Inside a stool's foam saddle is a stiff core that carries the sitter to a steel seat plate. Datum: column axis and the plate's top, x to the sitter's left, y rear. The pad is about 460 x 340 mm, 22 mm thick at the nose and 34 at the rear. Its middle surface is 37 mm up at (0, -10), 98 at (0, -210) and 45 below at (±170, -90). The plate is 184 mm wide behind, 116 in front and 140 long, from y = -68 to 72; it narrows forward of y = 20 and has a 110 mm dish round the column axis. M6 screws rise 12.5 mm through it at (±65, -12) and (±76, 56). A release lever in the dish needs a stop on the axis, 3.4 mm up, sloping 14° down toward the lever's handle, which points to the sitter's right and 15° rearward. Up to 1,000 N can fall on one wing. The foam is cast on. We make 20,000 a year.

A curved shell with ribs, bosses and a stop in one piece calls for injection moulding, and the load on a wing for glass-filled nylon, PA6-GF30.

The shell is 3.6 mm thick and follows the pad's underside, 1.5 mm inside it and a little smaller in plan, so that foam can close round its edge. Below it a hollow block with the plate's outline stands on the plate, with 2.8 mm walls at its foot and thin cross ribs.

The wings and nose overhang the plate. Three ribs, 3.2 mm thick at the foot, fan out under each wing, and a hollow rib runs under the nose, its lower edge 9 mm wide at the block and about 22 at the front. I estimate 85 MPa in the wing ribs at 1,000 N, against a strength of about 105, so this needs a test.

Plastic threads would wear, so four 15.5 mm bosses take heat-set brass inserts 12.7 mm long. A hollow 13 mm post on the axis is cut to the lever's slope and stops it.

The part in FreeCAD (millimetres):

```python
"""Saddle core."""

import FreeCAD as App
import Part
from FreeCAD import Vector
from math import cos, hypot, prod, radians, sin, tan

PLATE_T = 3
PLATE_CORNER = 8
PLATE_HALF = [(58, -68), (92, 20), (92, 72)]
SEAT_SCREWS = [(s * x, y) for x, y in ((65, -12), (76, 56)) for s in (1, -1)]
LEVER_WAY = 165
LEVER_D = 10
LEVER_SLOPE = 14
PIVOT_X = 29
PIVOT_Z = -6
SADDLE_X, SADDLE_Y, CREST = (0, 30, 60, 110, 170, 220), (-210, -160, -90, -10, 60, 110), 20
SADDLE_Z = [  # the middle of the pad, one row for each y
    (98, 76, 28, -52, -113, -150),
    (90, 79, 49, -21, -90, -131),
    (62, 56, 42, 5, -45, -90),
    (37, 36, 35, 27, 5, -27),
    (44, 44, 44, 43, 36, 21),
    (63, 63, 62, 59, 50, 40)]
SADDLE_PLAN = [(0, -217), (71, -214), (138, -185), (176, -143), (209, -76), (218, 19), (152, 86), (73, 106), (0, 107)]
SADDLE_MIDDLE = -20
PAD_FRONT = 22
PAD_BACK = 34
CORE_T, CORE_SUNK, CORE_SIZE, BLOCK_WALL, RIB_T = 3.6, 1.5, 0.96, 2.8, 2.6
NOSE_RIB_W, NOSE_RIB_FLARE, NOSE_RIB_SLOPE = 9, 5, 30
WING_RIB_Y, CROSS_RIB_Y, WING_RIB_T, RIB_LIFT = 30, -12, 3.2, 1.5
WING_RIBS = [(91, WING_RIB_Y, 0, 0, 100), (78.3, CROSS_RIB_Y, 0, 8, 112), (58, -63.3, -31, 27, 112)]  # root x and y, way, fall, length
REST_D, REST_BORE = 13, 8  # the post that the lever's nose rests against
SPRUE_PAD = (0, -202, 92.5)
INSERT_D, INSERT_LENGTH, INSERT_HEAD_D, INSERT_HEAD_T, INSERT_BOSS_D = 8, 12.7, 10, 1.3, 15.5

X_AXIS, Y_AXIS, Z_AXIS = Vector(1, 0, 0), Vector(0, 1, 0), Vector(0, 0, 1)


def slope(angle):
    return tan(radians(angle))


def moved(x, y, z):
    return App.Placement(Vector(x, y, z), App.Rotation())


def turn(axis, angle):
    return App.Placement(Vector(), App.Rotation(axis, angle))


def turned(outline):
    """A solid of revolution about Z from (r, z) corners."""
    corners = [Vector(r, 0, z) for r, z in outline]
    return Part.Face(Part.makePolygon(corners + corners[:1])).revolve(Vector(), Z_AXIS, 360)


def flared(at, size, height, angle):
    """An upright block on a rectangle centred at a point; its sides lean outward by the angle."""
    x, y, z = at
    sections = []
    for rise in (0, height):
        a, b = [s / 2 + rise * slope(angle) for s in size]
        corners = [(-a, -b), (a, -b), (a, b), (-a, b), (-a, -b)]
        sections.append(Part.makePolygon([Vector(x + u, y + v, z + rise) for u, v in corners]))
    return Part.makeLoft(sections, True, True)


LEVER_FRAME = turn(Z_AXIS, LEVER_WAY)
LEVER_AT_REST = LEVER_FRAME * moved(PIVOT_X, 0, PIVOT_Z) * turn(Y_AXIS, LEVER_SLOPE)


def plate_outline(grow=0):
    corners = [Vector(x, y, 0) for x, y in PLATE_HALF + [(-x, y) for x, y in PLATE_HALF[::-1]]]
    # shrunk to the centres of the corner arcs, then grown round them
    centres = Part.makePolygon(corners + corners[:1]).makeOffset2D(-PLATE_CORNER)
    return centres.makeOffset2D(PLATE_CORNER + grow)


def plate_block(grow, height, angle):
    """A block on the plate's outline; its sides lean outward by the angle."""
    foot = plate_outline(grow)
    head = plate_outline(grow + height * slope(angle)).translated(Vector(0, 0, height))
    return Part.makeLoft([foot, head], True, True)


def through(stations, values, t):
    """The smooth curve through the values at these stations."""
    return sum(v * prod((t - b) / (a - b) for b in stations if b != a) for a, v in zip(stations, values))


def pad_middle(x, y):
    across = [hypot(a, CREST) for a in SADDLE_X]
    return Vector(x, y, through(SADDLE_Y, [through(across, row, hypot(x, CREST)) for row in SADDLE_Z], y))


def pad_point(x, y, side, inward=0):
    """A point on the pad's top (side 1) or underside (side -1), or so far within."""
    p = pad_middle(x, y)
    normal = (pad_middle(x + 0.1, y) - pad_middle(x - 0.1, y)).cross(pad_middle(x, y + 0.1) - pad_middle(x, y - 0.1)).normalize()
    return p + normal * (side * (through((SADDLE_Y[0], SADDLE_Y[-1]), (PAD_FRONT, PAD_BACK), y) / 2 - inward))


def clamped_spline(points, start, end):
    """The cubic spline through the points, with these derivatives at its ends."""
    count = len(points)
    gaps = [0.0] + [(b - a).Length for a, b in zip(points, points[1:])] + [0.0]
    tangents = [start] + [Vector()] * (count - 2) + [end]
    # the inner tangents settle where the curvature is continuous
    for _ in range(60):
        for i in range(1, count - 1):
            g, h = gaps[i], gaps[i + 1]
            pull = (points[i] - points[i - 1]) * (3 * h / g) + (points[i + 1] - points[i]) * (3 * g / h)
            tangents[i] = (pull - tangents[i - 1] * h - tangents[i + 1] * g) * (0.5 / (g + h))
    poles = []
    for i, (p, t) in enumerate(zip(points, tangents)):
        poles += [p - t * (gaps[i] / 3), p + t * (gaps[i + 1] / 3)]
    knots = [sum(gaps[:i + 1]) for i in range(count)]
    curve = Part.BSplineCurve()
    curve.buildFromPolesMultsKnots(poles, [4] + [2] * (count - 2) + [4], knots, False, 3)
    return curve


def pad_plan(size=1, count=56):
    """Points round the saddle, from the back; they lie closer together over the nose."""
    corners = SADDLE_PLAN[:0:-1] + [(-x, y) for x, y in SADDLE_PLAN]
    curve = clamped_spline([Vector(x, y, 0) for x, y in corners], X_AXIS, X_AXIS)
    length = curve.length()
    points = []
    for k in range(count):
        way = k / count + 0.1 * sin(radians(360 * k / count))
        points.append(curve.value(curve.parameterAtDistance(way * length, 0.0)))
    return [(p.x * size, SADDLE_MIDDLE + (p.y - SADDLE_MIDDLE) * size) for p in points]


def closed(points):
    curve = Part.BSplineCurve()
    curve.interpolate(Points=points, PeriodicFlag=True, Parameters=[float(k) for k in range(len(points) + 1)])
    return Part.Wire([curve.toShape()])


def below_core(inward):
    """All that lies under the core's lower (CORE_SUNK) or upper face."""
    xs = [228 * (0.25 * u + 0.75 * u * abs(u)) for u in (k / 16 for k in range(-16, 17))]
    sheet = Part.BSplineSurface()
    sheet.approximate(
        Points=[[pad_point(x, y, -1, inward) for x in xs] for y in range(-222, 119, 20)],
        DegMin=1,
        DegMax=3,
        Continuity=2,
        Tolerance=0.03,
        ParamType="ChordLength",
    )
    return sheet.toShape().extrude(Vector(0, 0, -400))


def core_plan():
    plan = pad_plan(CORE_SIZE)
    edge = [pad_point(*p, -1) for p in plan[5:] + plan[:5]]

    def grown(f, z):
        return closed([Vector(p.x * f, SADDLE_MIDDLE + (p.y - SADDLE_MIDDLE) * f, z) for p in edge])

    return Part.makeLoft([grown(1.015, -130), grown(0.98, 130)], True, True)


def nose_rib(inset):
    """The hollow rib under the nose, or the pocket in it, which the foam fills."""
    front, start = SADDLE_PLAN[0][1] + 22 + 2 * inset, PLATE_HALF[0][1] + 1.5 - 2 * inset
    rib = flared((0, (front + start) / 2, 1), (NOSE_RIB_W - 2 * inset, start - front), 110, NOSE_RIB_FLARE)
    above = Part.makeBox(600, 600, 300, Vector(-300, -300, 0))
    above.Placement = moved(0, PLATE_HALF[0][1], 1 + 1.2 * inset) * turn(X_AXIS, -NOSE_RIB_SLOPE)
    return rib.common(above)


def wing_ribs():
    """They fan out from the mounting block under one wing."""
    ribs = []
    for x, y, way, fall, length in WING_RIBS:
        sections = []
        for rise in (0, 50):
            at = moved(x, y, RIB_LIFT + rise) * turn(Z_AXIS, way) * turn(Y_AXIS, fall)
            reach, half = length / cos(radians(fall)), WING_RIB_T / 2 + rise * slope(0.6)
            corners = [(0, -half), (reach, -half), (reach, half), (0, half), (0, -half)]
            sections.append(Part.makePolygon([at.multVec(Vector(u, v, 0)) for u, v in corners]))
        ribs.append(Part.makeLoft(sections, True, True))
    return Part.makeCompound(ribs)


def insert_outline(r):
    return [(INSERT_HEAD_D / 2, 0), (INSERT_HEAD_D / 2, INSERT_HEAD_T), (r, INSERT_HEAD_T), (r, INSERT_LENGTH)]


def core_mount():
    """Mounting block and ribs, rising past the core."""
    mount = plate_block(0, 90, 1).cut(plate_block(-BLOCK_WALL, 90, -0.6))
    for (x, y), size in (((0, CROSS_RIB_Y), (156, RIB_T - 0.6)), ((0, 2), (RIB_T - 0.6, 137)), ((0, WING_RIB_Y), (181, RIB_T - 0.6))):
        mount = mount.fuse(flared((x, y, 0.5), size, 89, 0.6))

    boss = Part.makeCone(INSERT_BOSS_D / 2, INSERT_BOSS_D / 2 + 1, 89)
    bore = turned([(0, 0), *insert_outline(INSERT_D / 2), (INSERT_D / 2 - 0.7, 89), (0, 89)])
    for x, y in SEAT_SCREWS:
        mount = mount.fuse(boss.translated(Vector(x, y, 0)))
        mount = mount.cut(bore.translated(Vector(x, y, 0)))

    # turned so that the post's seam lies within the long rib
    post = Part.makeCone(REST_D / 2, REST_D / 2 + 1, 89)
    post.rotate(Vector(), Z_AXIS, 90)
    mount = mount.fuse(post)
    mount = mount.cut(Part.makeCone(REST_BORE / 2, REST_BORE / 2 - 1, 89))
    # the post ends on the lever's back
    lever = Part.makeBox(2 * REST_D, REST_D + 3, LEVER_D, Vector(-REST_D, -(REST_D + 3) / 2, -LEVER_D))
    lever.Placement = moved(0, 0, -PLATE_T) * LEVER_AT_REST * moved(-PIVOT_X, 0, LEVER_D / 2)
    mount = mount.cut(lever)

    ribs = wing_ribs()
    return mount.fuse(ribs).fuse(ribs.mirror(Vector(), X_AXIS)).fuse(nose_rib(0)).removeSplitter()


def core_top():
    top = core_plan().common(below_core(CORE_SUNK + CORE_T))
    # a flat for the sprue
    x, y, z = SPRUE_PAD
    return top.fuse(Part.makeCone(3.4, 3, 3.5, Vector(x, y, z - 3.5)))


def make_saddle_core():
    return core_top().cut(below_core(CORE_SUNK).cut(core_mount())).cut(nose_rib(RIB_T))


result = make_saddle_core()
Part.show(result)
```
